- Job: keep a soft silicone cuff tight on a 25 mm plastic pipe while suction pulses several times a second.
- Datum: a shoulder on the cuff, 32.4 mm across, that the ring is pushed against.
- From there the cuff is 30.4 mm outside for 8 mm, then rises to a bead of 31 mm. Near the bead its free wall is 2.9 mm.
- The owner slides the ring on by hand from the pipe's free end, with the cuff wetted, and must be able to remove it once the pipe is drawn out.
- It sits in a 43.7 mm bore. Leave at least 4 mm free all round, since the valve's suction passes there.
- Chlorinated water; 50,000 a year.

Tight in use but fitted by hand: these pull against each other, so only a short part of the ring squeezes. The last 2 mm of its bore is a land of 30.3 mm mean diameter. Between it and the pipe remain (30.3 − 25) / 2 = 2.65 mm for a 2.9 mm wall, a squeeze of 9 %. A land over the full 8 mm would rub on four times the length.

The rest of the bore opens as a cone to 31.7 mm. That wide end goes on first, rides over the 31 mm bead and stops at the shoulder. The bead then stands behind the land.

The ring is injection moulded in PP, which takes chlorinated water and is stiff beside silicone. Its wall is about 2 mm over the land. At 34.5 mm outside it leaves 4.6 mm all round in the 43.7 mm bore.

CAD program (FreeCAD, mm):

```python
"""Retaining ring. It is pushed on wet, by hand, wide end first: a long cone leads it over the cuff."""

import FreeCAD as App
import Part
from FreeCAD import Vector

CUFF_R = 15.2
KEEPER_L = 8
KEEPER_T = 2
KEEPER_BORE, KEEPER_LAND = CUFF_R - 0.05, 2  # only this short land of the retaining ring squeezes the cuff


def turned(profile):
    """A solid of revolution about z from its corners (r, z)."""
    corners = [Vector(r, 0, z) for r, z in profile]
    section = Part.Face(Part.makePolygon(corners + corners[:1]))
    return section.revolve(Vector(0, 0, 0), Vector(0, 0, 1), 360)


bore = KEEPER_BORE
ring = turned([(bore + 0.7, 0), (bore + KEEPER_T + 0.1, 0), (bore + KEEPER_T, KEEPER_L), (bore - 0.05, KEEPER_L), (bore + 0.05, KEEPER_L - KEEPER_LAND)])

result = ring
Part.show(result)
```
